A small stirrer motor stands upright in an aluminium cover, and its leads are soldered to a socket through the cover's open top. This part closes that opening. The datum is the cover's top rim.

- Cover: 42 mm outside, 36 mm bore at the rim.
- Inside, the socket's nut, set with a flat upward, reaches to 3 mm below the rim, close to the wall. Leads lie beside it.
- The part goes on last, by hand, and must stay on when the motor is carried by its cover. It comes off only for repair.
- It keeps out splashes of water and 70% ethanol.
- The cover runs about 25 °C above the room. The motor is never steamed.
- Nothing stands above it within 50 mm.
- 200 a year.

Three millimetres down to the nut decide the shape: a plug 2.5 mm long, which clears it by 0.5 mm, under a flange 1.5 mm thick that meets the rim.

The plug is 35.8 mm across, 0.2 mm under the bore, and carries an EPDM O-ring 34 x 1 of 70 Shore. A press fit, 0.1 mm over the bore, would be too tight to go on by hand: a solid acetal disc (2800 MPa, Poisson's ratio 0.35) squeezed by 0.1 mm presses on the bore with 2800 × 0.1 / 36 / 0.65 = 12 MPa. Over 2 mm of length, 226 mm², and with a friction of 0.2, it would take about 540 N to push home; a thumb gives some 100 N. The ring's groove is 1.4 mm wide and 34.4 mm across its floor, and starts 0.5 mm under the flange. The bore squeezes the ring by 0.2 mm, which keeps out splashes. So squeezed, the ring presses with some 0.6 N/mm, or 68 N round the bore's 113 mm; with a friction of 0.5 the cap slides in at about 35 N, and the same grip holds its 6 g. Before it enters, the ring stands out 0.2 mm past the bore all round, so the cover's designer is asked to break the bore's edge by 0.3 mm; a sharp one would cut the ring. Acetal and EPDM both bear ethanol and a warm cover. A screwed cap would need a thread in the thin aluminium wall. The first 0.5 mm of the plug tapers to 35.5 mm, so it finds the bore easily.

At 42 mm the flange is flush with the cover, and its top edge is chamfered 0.5 mm. It is turned from black bar in one chucking and parted off; 200 a year do not justify a mould. The cap is solid, as hollowing it would save only a few grams.

CAD program (FreeCAD, mm):

```python
"""Motor cap."""

import FreeCAD as App
import Part
from FreeCAD import Vector

COVER_D = 42
COVER_TOP_BORE = 36
COVER_CAP_T = 1.5
COVER_CAP_L = 2.5
CAP_GROOVE_D = 34.4  # for an EPDM O-ring 34 x 1, which holds the cap
CAP_GROOVE_W = 1.4
CAP_GROOVE_Z = -0.5  # its upper side


def half(*points):
    """Half section of a round piece, as (radius, height)."""
    corners = [Vector(r, 0, z) for r, z in points]
    return Part.Face(Part.makePolygon(corners + corners[:1]))


def solid(*profile):
    """Half section inside a profile that runs from one end to the other."""
    return half((0, profile[0][1]), *profile, (0, profile[-1][1]))


def turned(*profile):
    return solid(*profile).revolve(Vector(0, 0, 0), Vector(0, 0, 1), 360)


COVER_CAP = [(COVER_TOP_BORE / 2 - 0.25, -COVER_CAP_L), (COVER_TOP_BORE / 2 - 0.1, 0.5 - COVER_CAP_L),
             (COVER_TOP_BORE / 2 - 0.1, CAP_GROOVE_Z - CAP_GROOVE_W), (CAP_GROOVE_D / 2, CAP_GROOVE_Z - CAP_GROOVE_W),
             (CAP_GROOVE_D / 2, CAP_GROOVE_Z), (COVER_TOP_BORE / 2 - 0.1, CAP_GROOVE_Z), (COVER_TOP_BORE / 2 - 0.1, 0),
             (COVER_D / 2, 0), (COVER_D / 2, COVER_CAP_T - 0.5), (COVER_D / 2 - 0.5, COVER_CAP_T)]

result = turned(*COVER_CAP)
Part.show(result)
```
